- Horizontal partition in a load bank: four fans hang under it and blow up through it into a resistor duct.
- Space in the frame: 1473 wide, 1213 deep. Datum is its middle; y runs to the rear.
- It lies on three tubes, 50.8 wide, running front to rear at x = −695, 0 and 695, and on one across the front edge.
- Fans: 500 bore, 50 kg each, at x = ±345, y = −268 and 308. Flanges are 570 across, with twelve holes for M8 every 30° on a 541 circle, one pointing along x. Screws go in from below, with no access above.
- The duct stands on top, over the outer tubes. Its M6 screws are at x = ±695, y = −480, 0 and 480.
- One cable passes in a grommet for a 38 hole, at x = 60, y = 560.
- Rain falls in from above. It travels by truck.
- 100 a year.

The deck must hang 200 kg of fans and keep their air from leaking back. I use one flat S235 plate, 4.76 thick, laser cut and welded to its tubes. It is powder coated with the frame, because rain reaches it.

The bores are 500, like the fans, so no edge stands in the jets. Each fan hangs by four of its twelve holes, those 30° either side of the x axis. There the screws are only about 90 mm from a tube. Each takes 50 × 9.81 / 4 = 123 N. Spread over 180 mm of plate, that is 123 × 90 / (180 × 4.76² / 6) ≈ 16 MPa, which leaves plenty for jolts on the road. Holes of 10.5 centre weld nuts on top, as no spanner gets there.

The duct's six M6 threads are tapped through plate and tube together after welding, so they line up.

At 1469 × 1209 the plate drops into the frame with 2 mm all round.

The part in FreeCAD (millimetres):

```python
"""Fan deck."""

import math

import FreeCAD as App
import Part
from FreeCAD import Vector

WIDTH, DEPTH, HEIGHT = 1600, 1750, 2000
HALF = WIDTH / 2
PLATE = 4.76
WELD_NUT_HOLE = {8: 10.5, 12: 14.8}
POST = 63.5
RAIL = 50.8
HEAD_H = 95.25
INNER = HALF - POST
HEAD_LOW = HEIGHT - HEAD_H
SIDE_RAIL_Z = 995
UPRIGHT_Y = 410
CHAMBER_Y = UPRIGHT_Y + POST
UPPER_SIDE = (DEPTH - POST - CHAMBER_Y, HEAD_LOW - SIDE_RAIL_Z - RAIL / 2, 3, 1)
CHAMBER_MID = CHAMBER_Y + UPPER_SIDE[0] / 2
PANEL_GAP = 2
NARROW = dict(x=422, w=310, hinge=97, holes=3, pitch=55, hole=38, grommet=48, switch_side=-1)
FAN_D = 500
FAN_CIRCLE = 541
FAN_SCREWS = (30, 150, 210, 330)
FAN_X, FAN_Y = 345, (1388, 812)
FANS = [(x, y) for y in FAN_Y for x in (-FAN_X, FAN_X)]
BEARER_X = 695
DECK_SCREW_V = (-480, 0, 480)
DECK_SCREWS = [(x, v) for x in (-BEARER_X, BEARER_X) for v in DECK_SCREW_V]
NEUTRAL_HOLE = (60, 560)


def shifted(points, by):
    return [(u + by[0], v + by[1]) for u, v in points]


def drill(shape, points, d):
    """Holes along Z through all of the shape."""
    return shape.cut([Part.makeCylinder(d / 2, 2 * HEIGHT, Vector(x, y, -HEIGHT)) for x, y in points])


def block(w, h, z0, z1, r):
    """A pad of w x h from z0 to z1, its upright edges rounded."""
    pad = Part.makeBox(w, h, z1 - z0, Vector(-w / 2, -h / 2, z0))
    upright = [e for e in pad.Edges if e.BoundBox.ZLength > (z1 - z0) / 2]
    return pad.makeFillet(r, upright)


def on_flange(turns):
    return [
        (FAN_CIRCLE / 2 * math.cos(math.radians(turn)), FAN_CIRCLE / 2 * math.sin(math.radians(turn)))
        for turn in turns
    ]


part = block(2 * INNER - 2 * PANEL_GAP, UPPER_SIDE[0] - 2 * PANEL_GAP, 0, PLATE, r=3)
for at in shifted(FANS, (0, -CHAMBER_MID)):
    part = drill(part, [at], FAN_D)
    part = drill(part, shifted(on_flange(FAN_SCREWS), at), WELD_NUT_HOLE[8])
part = drill(part, DECK_SCREWS, 6)
part = drill(part, [NEUTRAL_HOLE], NARROW["hole"])

result = part
Part.show(result)
```
